We need a hand lever that reverses the automatic stroke of a jig grinder. It rocks a switch bar inside a box on the head's right.

Datum: the lever's pivot, a 6 mm pin that lies crosswise and level.
- Behind: the lever's tail sits in a 9.6 mm bore of the bar, blind 13 mm behind the pivot. The pin passes through both.
- In front: the lever leaves the box by an upright slot, 9.6 mm wide, from 10 to 22 mm ahead of the pivot. The slot's ends stop it after 5°.
- At the hand: a 26 mm ball knob tapped 3/8-16, 120 to 140 mm ahead.
- Beside it: the head's warm band, 15 mm inboard of the pivot's middle. Leave 40 mm between band and ball for fingers. A handwheel turns 100 mm outboard.

Allow for 100 N up or down on the ball against a stop. Grinding dust. 120 a year.

Bore, slot and knob all suit a 3/8 inch rod, so the lever is one piece of 9.525 mm bright rod. A plain front end would give the knob nothing to screw onto, so the last 19 mm have a 3/8-16 thread. The rod ends at the ball's middle: the knob covers 12 mm of the thread, and the 7 mm behind it let the die run out. The model shows the thread plain, with the 1.2 mm chamfer that starts it. 

A straight lever would leave only 15 - 13 = 2 mm between ball and band. I bend it outward by 28°, 50 mm ahead of the pivot, which puts the ball 130 mm ahead and 43 mm outboard. The gap is then 43 + 15 - 13 = 45 mm. The bend's 30 mm radius, about three diameters, leaves the first 42 mm straight, so the slot guides a straight rod.

The tail ends 12 mm behind the pivot, 1 mm short of the bore's end. The cross hole is 6.1 mm, for the 6 mm pin.

A 100 N push against the stop bends the rod at the slot's front edge: 100 x 108 / (π x 9.525³ / 32) = 127 MPa. Quenched and tempered 42CrMo4 carries this with ample reserve. The rod is blackened.

The model, in OpenSCAD:

```openscad
// Reversing lever.

$fn = 192;

LEVER_D = 9.525;
REVERSE_BEND = [0, -50, 0];
REVERSE_AT = [122, 122, 28];
REVERSE_BALL = [165, -8, 27];
LEVER_TAIL = 12;
BEND_R = 30;
HOLE_D = 6.1;
THREAD_PITCH = 25.4 / 16;  // 3/8-16 on the last 19 mm, for the knob; drawn plain
eps = 0.01;

// The arm from the bend to the ball, and the angle it turns through
arm = REVERSE_BALL - REVERSE_AT - REVERSE_BEND;
turn = acos(-arm.y / norm(arm));
tangent = BEND_R * tan(turn / 2);


module rod(d, length) {
    cylinder(d = d, h = length);
}


// A rod whose far end is chamfered to start the thread
module threaded_rod(d, length) {
    chamfer = 0.75 * THREAD_PITCH;
    rotate_extrude()
        polygon([[0, 0], [d / 2, 0], [d / 2, length - chamfer], [d / 2 - chamfer, length], [0, length]]);
}


// A rod down -y that bends towards +x
module bent_rod(d, r) {
    translate([0, LEVER_TAIL, 0])
        rotate([90, 0, 0])
            rod(d, LEVER_TAIL - REVERSE_BEND.y - tangent + eps);

    translate([r, REVERSE_BEND.y + tangent, 0]) {
        rotate(180)
            rotate_extrude(angle = turn)
                translate([r, 0])
                    circle(d = d);

        rotate(180 + turn)
            translate([r, -eps, 0])
                rotate([-90, 0, 0])
                    threaded_rod(d, norm(arm) - tangent + eps);
    }
}


difference() {
    // Tilt the plane of the bend to reach the ball
    rotate([0, atan2(-arm.z, arm.x), 0])
        bent_rod(LEVER_D, BEND_R);

    translate([-6, 0, 0])
        rotate([0, 90, 0])
            rod(HOLE_D, 12);
}
```
